A flat steel handle bar comes up through a slot in the deck of a welding carriage. Grinding dust and spatter must not fall through that slot into the chain drive below.

Take the middle of the slot as datum. The slot is 8.6 mm wide and 35.5 mm long. The bar is 6 mm thick and centred in the width. In its working position it fills the length from -7.3 to +13.7 mm. To release a magnet it swings toward the minus end until its edge reaches -14.7 mm, then comes back, several times a day.

A box wall stands 10 mm to one side of the datum, and the deck ends at -22.2 mm. The deck is painted aluminium. The bar must not be held back noticeably. We need 300 a year.

Since the bar swings, a rigid plate would need an opening as long as the whole stroke. A 1.5 mm sheet of NBR can give way instead, and oil doesn't harm it. It is die cut, 15.5 x 40.5 mm, and glued to the deck around the slot, with at least 1.5 mm of overlap on every side.

The window is 6.2 x 21.4 mm and fits closely around the bar in its working position, where it stands while dust and spatter fly. From the minus end of the window runs a slit 8.7 mm long. The bar parts its lips when it swings, and they spring back behind it. It is a single knife cut of no width, made by a blade in the die, so that its lips touch. A slit punched out 1.2 mm wide would leave about 10 mm² open over the slot with the bar in its working position, and dust would fall through it. The model shows the cut 0.02 mm wide, because a solid can't hold one without width. The die maker takes it as one line.

With the bar swung over, about 8.5 mm of the window stays open at the other end. I accept that, because the carriage isn't welding then.

The model, in CadQuery:

```python
"""Slot cover, about the middle of its underside, which lies on the deck.

Y runs along the slot, and its minus end is at -Y. The middle of the slot is at x = -1.75, y = -1, and the box wall stands on the -X side.
The constants below are places on the carriage.
"""

import math
import cadquery as cq

DECK_Z = 67
PIVOT_Y = -55.5
PIVOT_Z = 36
BAR_X, BAR_T, BAR_W = -29, 6, 20
BAR_LEAN = 14
WIPER_X, WIPER_Y, WIPER_T = (-32, -16.5), (-70, -29.5), 1.5


def block(x0, x1, y0, y1, z0, z1):
    return cq.Workplane("XY").box(x1 - x0, y1 - y0, z1 - z0, centered=False).translate((x0, y0, z0))


lean, rise = math.radians(BAR_LEAN), DECK_Z - PIVOT_Z
near, far = (PIVOT_Y + (rise + k * WIPER_T) * math.tan(lean) + s * BAR_W / 2 / math.cos(lean) for k, s in ((0, -1), (1, 1)))
mid_x, mid_y = sum(WIPER_X) / 2, sum(WIPER_Y) / 2
slit = BAR_X + BAR_T / 2 - mid_x
cover = (
    cq.Workplane("XY")
    .box(WIPER_X[1] - WIPER_X[0], WIPER_Y[1] - WIPER_Y[0], WIPER_T, centered=(True, True, False))
    .edges("|Z")
    .fillet(2)
    .cut(block(slit - BAR_T / 2 - 0.1, slit + BAR_T / 2 + 0.1, near - mid_y - 0.2, far - mid_y + 0.2, 0, WIPER_T))
    # A single knife cut without width, drawn 0.02 wide so that the solid can show it
    .cut(block(slit - 0.01, slit + 0.01, WIPER_Y[0] + 3 - mid_y, near - mid_y, 0, WIPER_T))  # the bar parts these lips as it swings
)

result = cover
```
